- Two 3.5 mm data leads come up through a robot's payload plate. This part guides them out, covers the hole and keeps them off its edge.
- Datum: the hole's centre, on the plate's top face.
- The hole is 20 mm across, with a rubber grommet whose collar is 25 mm wide and stands 6 mm up.
- Fixing: M3 × 8 screws from below through the 4.76 mm plate, 32 mm to the left and right of the hole.
- Room: the plate's edge is 47 mm behind the hole. Ahead of it, a 26 × 10 mm slot for other leads starts at 29 mm, and a computer stands at 68 mm.
- The leads are fed through by their plain ends.
- A hand may tug them sideways with 50 N.
- Indoors, in full view; drinks may be spilt round it.
- 1,500 a year.

A thin hollow shape in full view, 1,500 times a year, suits an ABS moulding with 2 mm walls. Foot and funnel are one piece, open below, so a plain core forms the inside.

- **Funnel.** It narrows from 35 mm above the foot to 19 mm at the top, 35 mm up. The 15.5 mm mouth passes both leads side by side. The slope also frees the moulding from its tool, and the inside clears the grommet's collar.
- **Foot.** An oblong of 94 × 54 mm, 6.5 mm high, reaches over both screws and stays 20 mm inside the plate's edge and 2 mm short of the slot.
- **Fixing.** Two 8 mm bosses take brass M3 inserts, so no screw shows on top. A 50 N tug at the mouth gives 1.75 N m. Over the foot's 27 mm half-width that is 65 N, or about 32 N on each screw.
- **Edges.** The foot's rim has a radius of 1.5 mm, and the funnel's root is rounded. A tugged lead bends over the mouth, and a sharp rim can cut its jacket, so both edges of the mouth have a radius of 0.8 mm. Together they take 1.7 mm of the 2 mm wall. The mould's core and cavity meet where the mouth is narrowest, 0.8 mm under the rim, and no flash may stay there.

The part in build123d (millimetres):

```python
"""Cable cone."""

from build123d import *

CONE_BASE = (94, 54, 6.5)
CONE_EDGE_R = 1.5
CONE_MOUTH_R = 0.8
CONE_D = 35
CONE_TOP_D = 19
CONE_H = 35
CONE_WALL = 2
CONE_SCREW_X = 32
SIDES = (-1, 1)


def both(points):
    """The points and their mirror images about x = 0."""
    return [(side * p[0], *p[1:]) for p in points for side in SIDES]


def discs(points, d):
    """A sketch of round holes or bosses."""
    with BuildSketch() as sketch:
        with Locations(*points):
            Circle(d / 2)
    return sketch.sketch


def oblong(size, at=(0, 0), grow=0):
    with BuildSketch() as sketch:
        with Locations(at):
            SlotOverall(size[0] + 2 * grow, size[1] + 2 * grow)
    return sketch.sketch


def outline(points, radii=0):
    """A polygon with one radius at every corner, or a radius for each."""
    radii = radii if isinstance(radii, (list, tuple)) else [radii] * len(points)
    turns_left = sum(a[0] * b[1] - a[1] * b[0] for a, b in zip(points, [*points[1:], points[0]])) > 0
    with BuildSketch() as sketch:
        Polygon(*(points if turns_left else points[::-1]), align=None)
        for point, radius in zip(points, radii):
            if radius:
                fillet(sketch.vertices().sort_by_distance(point)[0], radius)
    return sketch.sketch


def turned(points):
    """A solid of revolution about z from (radius, z) points."""
    with BuildPart() as part:
        revolve(Plane.XZ * outline(points), Axis.Z)
    return part.part


def cone_room(wall):
    foot, slope = CONE_BASE[2], (CONE_D - CONE_TOP_D) / 2 / (CONE_H - CONE_BASE[2])
    with BuildPart() as part:
        extrude(oblong(CONE_BASE, grow=-wall), amount=foot - wall, taper=2)
        add(turned([(0, 0), (CONE_D / 2 - wall + slope * foot, 0), (CONE_TOP_D / 2 - wall, CONE_H), (0, CONE_H)]))
        fillet(part.faces().filter_by(Plane.XY).sort_by(Axis.Z)[1].outer_wire().edges(), CONE_WALL / 2 if wall else CONE_EDGE_R)
        fillet(part.faces().filter_by(Plane.XY).sort_by(Axis.Z)[1].inner_wires()[0].edges(), CONE_WALL / 2 + wall)
    return part.part


bosses = both([(CONE_SCREW_X, 0)])
with BuildPart() as part:
    add(cone_room(0))
    add(cone_room(CONE_WALL), mode=Mode.SUBTRACT)
    fillet(part.edges().group_by(Axis.Z)[-1], CONE_MOUTH_R)  # both edges of the mouth, as tugged leads bend over them
    extrude(discs(bosses, 8), amount=CONE_BASE[2] - 1, taper=-1)  # for M3 heat-set inserts
    extrude(discs(bosses, 4), amount=5, mode=Mode.SUBTRACT)

result = part.part
```
